- Job: hold the outer end of a 20 mm pivot pin, on which a wheel lever of a lifting vehicle swings. Another lug holds the inner end, and the two holes must line up.
- Datum: y along the vehicle from its middle, z from the floor.
- Pin axis at y = 225, z = 54.
- It joins a base plate, top at z = 30, and a cross rib whose face is at y = 193.
- A keeper plate on its outer face has two M5 screws, 21 mm beyond the pin's axis and 10 mm above and below it.
- During assembly the lever's 34 mm boss passes sideways over the lug and under a deck at z = 110.
- Load: 3.9 kN upward from the pin, in a brake stop with an off-centre load.
- 1,200 a year, indoors.

The pin pushes up, so the metal above its hole and the joint to the base matter most. I cut the lug from 12 mm S355 by laser and weld it to base and rib. A tenon 30 mm long and 6 mm deep sets its place under the pin.

The top is at z = 72. That leaves 38 mm under the deck for the 34 mm boss, and 8 mm of steel over the hole: 3,900/(2 × 8 × 12) = 20 MPa in shear. The hole's own pressure is 3,900/(20 × 12) = 16 MPa.

Welding would pull a finished hole out of line, so the 20 mm hole is reamed afterwards, together with the inner lug's. The plate runs on to y = 256 to take the keeper's two threads, and 12 mm gives an M5 ample depth. One top corner is rounded.

CAD program (build123d, mm):

```python
"""Pivot lug. Holds the pin's outer end, and is reamed in line with the inner lug.
Here x is the brief's y, from the vehicle's middle, y is the brief's z, the height above the floor, and the thickness runs along z."""

from build123d import *

BASE_Z = 30
RIB = 190
RIB_T = 6
RIB_FACE = RIB + RIB_T / 2
TENON_L = 30
TENON_H = 6
LUG_T = 12
LUG_END = 256
LUG_TOP = 72
PIVOT_Y = 225
PIVOT_Z = 54
PIVOT_D = 20
KEEPER_SCREWS = (21, 10)


def holes(points, d):
    """Round holes in the sketch in hand."""
    with Locations(*points):
        Circle(d / 2, mode=Mode.SUBTRACT)


def rounded(*corners):
    """A polygon; each corner is (x, y), or (x, y, radius) if it is round."""
    with BuildSketch() as shape:
        Polygon(*[corner[:2] for corner in corners], align=None)
        for x, y, r in [corner for corner in corners if len(corner) == 3]:
            fillet(shape.vertices().sort_by_distance((x, y, 0))[0], r)
    return shape.sketch


KEEPER_HOLES = [(KEEPER_SCREWS[0], i * KEEPER_SCREWS[1]) for i in (-1, 1)]
LUG_TAPS = [(PIVOT_Y + y, PIVOT_Z + z) for y, z in KEEPER_HOLES]
tenon = PIVOT_Y
corners = [(RIB_FACE, BASE_Z), (LUG_END, BASE_Z), (LUG_END, LUG_TOP, 6), (RIB_FACE, LUG_TOP)]
bores = {PIVOT_D: [(PIVOT_Y, PIVOT_Z)], 5: LUG_TAPS}

with BuildPart() as plate:
    with BuildSketch():
        add(rounded(*corners))
        with Locations((tenon, BASE_Z)):
            Rectangle(TENON_L, 2 * TENON_H)
        for d, spots in bores.items():
            holes(spots, d)
    extrude(amount=LUG_T)

result = plate.part
```
